At the rear end of a robot joint's motor shaft, which turns at 2,250 rpm, this part carries the optical ring that measures the motor's angle and a ball bearing that steadies a cable tube inside the shaft. The steel shaft is 18.97 mm across, with a flat 0.5 mm deep along one side, and free for the last 5.5 mm before its end, which is the datum; a brake with a 24 mm bore surrounds it and ends 2.2 mm behind the datum. The bearing's outer ring, 21 mm across and 4 mm wide, lies from 0.5 to 4.5 mm behind the datum, and the optical ring, 33 mm outside, 25.5 mm bore and 3.2 mm thick, must start at 3.7 mm; the gear divides the motor's angle by 100, the joint warms by up to 60 K, and 6,000 are needed a year.

Three seats have to run true to one another within 10 mm of length, which is a lathe job. An error of 0.02 mm between shaft and optical ring is 0.08° at the ring's 15 mm radius, and after the gear only 0.0008° at the joint.

The hub is pressed on the shaft with 0.03 mm of interference over 5.5 mm. Its round bore bridges the shaft's flat, which costs a tenth of the contact. C45 grows with the steel shaft. Aluminium would lose about 0.013 mm of that grip at 60 K.

To get out through the brake, the front is a sleeve of 23 mm, with 0.5 mm of air all round. Behind the brake, 0.5 mm clear of it, a flange 1 mm thick opens to 33 mm and backs the optical ring. A short spigot of 25.47 mm centres the ring.

The bearing sits in a 21.02 mm bore from behind, loose enough to be bonded without squeezing it. The wall round it is thinnest in the sleeve, at 1 mm, which is enough for a bearing that only steadies a tube.

CAD program (FreeCAD, mm):

```python
"""Large encoder hub.

Z = 0 is the joint's output face, and the rear lies toward -Z: the shaft's rear end, the datum, is at z = -83.9.
"""

import FreeCAD as App
import Part
from FreeCAD import Vector

PILOT = 1
SHIELD = 4
SLIP = 0.03
TIGHT = 0.02
BRAKE_HUB = 4.3


class LARGE:
    """A drive's sizes, with the heights of its faces from the output back."""
    ring = 13
    cup = 28.8
    hub = 19
    tube_ball = (15, 21, 4)
    stack = 12
    turns = 3.5
    ball = (20, 27, 4)
    brake_l = 12
    rings = (24, 33)

    spline_back = -ring - cup
    wall_back = spline_back - 2.2 - ball[2]
    stack_front = wall_back - 1 - turns
    stack_back = stack_front - stack
    case_back = stack_back - turns - 1.1 - PILOT
    shield_back = case_back - SHIELD
    brake_back = shield_back - brake_l
    shaft_back = brake_back + 2.2
    tube_ball_front = shaft_back - 0.5
    sleeve = hub + 4


def chamfered(profile):
    """Corners, in the XZ plane, of a turned profile, given as (diameter, z) or (diameter, z, chamfer)."""
    corners, points = [Vector(p[0] / 2, 0, p[1]) for p in profile], []
    for k, (corner, given) in enumerate(zip(corners, profile)):
        sides = (corners[k - 1], corners[(k + 1) % len(corners)])
        points += [corner + (side - corner).normalize() * given[2] for side in sides] if len(given) > 2 else [corner]
    return points


def half_section(profile):
    points = chamfered(profile)
    return Part.Face(Part.makePolygon(points + points[:1]))


def encoder_hub_profile(j):
    """Pressed on the rotor shaft behind the brake's hub, it carries the motor's encoder ring and the cable tube's rear bearing."""
    bore, seat, spigot = j.hub - 2 * SLIP, j.tube_ball[1] + TIGHT, j.rings[0] + 1.5 - SLIP
    front, flange, back = j.shield_back - BRAKE_HUB, j.brake_back - 0.5, j.tube_ball_front - j.tube_ball[2]
    return [(seat, back, 0.3), (spigot, back, 0.2), (spigot, flange - 1), (j.rings[1], flange - 1, 0.2), (j.rings[1], flange, 0.2), (j.sleeve, flange), (j.sleeve, front, 0.3),
            (bore, front, 0.3), (bore, j.tube_ball_front), (seat, j.tube_ball_front)]


j = LARGE

hub = half_section(encoder_hub_profile(j)).revolve(Vector(0, 0, 0), Vector(0, 0, 1), 360)

result = hub
Part.show(result)
```
